This piece joins a micro servo, a small oil valve above it and a machine's frame. Datum: the servo's axis; z = 0 on top of the servo's ears.

- Servo: case from x = -17 to 6, 11.5 wide, top with gear bosses at z = 5.9. M2 x 6 screws come up through 2.4 mm ears at x = -19.5 and 8.5.
- Coupling on the axis: 12 mm across up to z = 7.2, then 7 mm.
- Valve: face at z = 14.2, x = -8 to 10, 16 wide, with a 9.96 mm spigot 1 mm long to centre it.
- Four M2 x 16 cap screws (heads 3.8 x 2) go up at x, y = ±6.25 before the servo is fitted. Their thread starts 9 mm above the valve's face; at least 4 mm must engage.
- Frame: lies at z = 14.2; M2 screws from above at x = -12.4 and -17.4, y = ±6.25.
- Load: 50 N along x, 23.3 mm above the valve's face.
- Damp, oily; 1,000 a year.

The piece has to span the servo and leave its coupling free, so it is a bridge, milled from 6061-T6 bar and anodised. A mould would not pay at 1,000 a year.

The deck is 4.5 mm thick. Notches 2 mm deep take the cap heads flush and leave 2.5 mm, so 16 - 2.5 - 9 = 4.5 mm of thread engages. A 10 mm bore centres the valve.

The wall at x = -19.5 is 4 mm thick, with the ear screw in its middle. At the other end a 4 mm wall would start at x = 6.5 and cover cap heads that reach 8.15. That wall is 2 mm, with a rib 7 mm wide round the ear screw.

The frame screws at -12.4 pass through to M2 nuts held in 4.2 mm notches. Those at -17.4 lie against the thick wall, where no nut fits, so they get blind threads.

The knock bends the deck with 50 x 25.5 = 1,280 N·mm. Counting only the 7.1 mm between the nut notches, that is about 53 MPa.

CAD program (FreeCAD, mm):

```python
"""Bracket. Bridge between the servo's ears and the valve. z = 0 is the face on the ears."""

from math import radians, tan

import FreeCAD as App
import Part
from FreeCAD import Vector

M2 = 2
M2_CORE = 1.6
M2_CLEAR = 2.2
DRILL_POINT = 118
EDGE = 0.2                          # broken edges
LEAD_IN = 0.3
CASE_X = -5.5                       # middle of the case
EAR_PITCH = 28
BODY_W = 16
SCREW_PITCH = 12.5
PILOT_D = 10
BRACKET_L, BRACKET_H, DECK_T = 32, 14.2, 4.5
THICK_WALL, THIN_WALL = 4, 2
RIB_W, RIB_T, RIB_R = 7, 4.2, 1.6   # takes the servo screw in the thin wall
NOTCH_W, NOTCH_DEPTH = 4.2, 2
MOUNT_CLEAR_X, MOUNT_TAP_X = -12.4, -17.4
NUT_ROOM = 0.6                      # the mounting notches run this far past their holes, and hold an ISO 4032 M2 nut
MOUNT_TAP, MOUNT_DRILL = 2.8, 3.5
EAR_TAP = 4.4
EAR_DRILL = 5.4
WINDOW_H = BRACKET_H - DECK_T
WINDOW_FROM = CASE_X - BRACKET_L / 2 + THICK_WALL
WINDOW_TO = CASE_X + BRACKET_L / 2 - THIN_WALL
RIB_X = CASE_X + BRACKET_L / 2 - RIB_T
SCREW_Y = SCREW_PITCH / 2
SCREWS = [(i * SCREW_Y, j * SCREW_Y) for i in (-1, 1) for j in (-1, 1)]
EARS = [(CASE_X + i * EAR_PITCH / 2, 0) for i in (-1, 1)]
NOTCHES = [(MOUNT_CLEAR_X, SCREW_Y - NUT_ROOM), (-SCREW_Y, SCREW_Y), (SCREW_Y, SCREW_Y)]
MOUNT_CLEARS = [(MOUNT_CLEAR_X, j * SCREW_Y) for j in (-1, 1)]
MOUNT_TAPS = [(MOUNT_TAP_X, j * SCREW_Y) for j in (-1, 1)]


def point_length(d):
    """How far a drill's point reaches past its full diameter."""
    return d / 2 / tan(radians(DRILL_POINT / 2))


def turned(profile):
    """A body of revolution about z from (radius, z) corners."""
    points = [Vector(r, 0, z) for r, z in profile]
    section = Part.Face(Part.makePolygon(points + points[:1]))
    return section.revolve(Vector(0, 0, 0), Vector(0, 0, 1), 360)


def blind_hole(d, depth, drill, drill_depth, mouth, pointed=True):
    """What a tapped or reamed blind hole takes away, downward from z = 0."""
    return turned([(0, 0), (mouth / 2, 0), (d / 2, (d - mouth) / 2), (d / 2, -depth), (drill / 2, -depth),
                   (drill / 2, -drill_depth), (0, -drill_depth - (point_length(drill) if pointed else 0))])


def notch(x, y, side):
    """A round-ended notch in the deck's underside, from (x, y) out through the side of the body."""
    r = NOTCH_W / 2
    start = Vector(x - r, side * y, WINDOW_H)
    end = Vector(x + r, side * y, WINDOW_H)
    arc = Part.Arc(start, Vector(x, side * (y - r), WINDOW_H), end).toShape()
    sides = Part.makePolygon([end, Vector(x + r, side * BODY_W, WINDOW_H),
                              Vector(x - r, side * BODY_W, WINDOW_H), start])
    return Part.Face(Part.Wire([arc] + sides.Edges)).extrude(Vector(0, 0, NOTCH_DEPTH))


ear_hole = blind_hole(M2, EAR_TAP, M2_CORE, EAR_DRILL, M2_CLEAR)
mount_hole = blind_hole(M2, MOUNT_TAP, M2_CORE, MOUNT_DRILL, M2_CLEAR)

bracket = Part.makeBox(BRACKET_L, BODY_W, BRACKET_H, Vector(CASE_X - BRACKET_L / 2, -BODY_W / 2, 0))
upright = [e for e in bracket.Edges if abs(e.CenterOfMass.z - BRACKET_H / 2) < 1e-3]
bracket = bracket.makeFillet(EDGE, upright)
top = [e for e in bracket.Edges if abs(e.CenterOfMass.z - BRACKET_H) < 1e-3]
bracket = bracket.makeChamfer(EDGE / 2, top)

window = Part.makeBox(WINDOW_TO - WINDOW_FROM, 2 * BODY_W, WINDOW_H, Vector(WINDOW_FROM, -BODY_W, 0))
window = window.cut(Part.makeBox(RIB_T, RIB_W, WINDOW_H, Vector(RIB_X, -RIB_W / 2, 0)))
rib_corners = [e for e in window.Edges
               if abs(e.CenterOfMass.x - WINDOW_TO) < 1e-3 and abs(abs(e.CenterOfMass.y) - RIB_W / 2) < 1e-3]
window = window.makeFillet(RIB_R, rib_corners)
bracket = bracket.cut(window)

bracket = bracket.cut([notch(x, y, side) for x, y in NOTCHES for side in (1, -1)])

bracket = bracket.cut(Part.makeCylinder(PILOT_D / 2, BRACKET_H))
bracket = bracket.cut(Part.makeCone(PILOT_D / 2, PILOT_D / 2 + LEAD_IN, LEAD_IN, Vector(0, 0, BRACKET_H - LEAD_IN)))

holes = [Part.makeCylinder(M2_CLEAR / 2, DECK_T, Vector(x, y, WINDOW_H)) for x, y in SCREWS + MOUNT_CLEARS]
holes += [mount_hole.translated(Vector(x, y, BRACKET_H)) for x, y in MOUNT_TAPS]
ear_hole = ear_hole.rotated(Vector(0, 0, 0), Vector(1, 0, 0), 180)
holes += [ear_hole.translated(Vector(x, y, 0)) for x, y in EARS]
bracket = bracket.cut(holes)

result = bracket.removeSplitter()
Part.show(result)
```
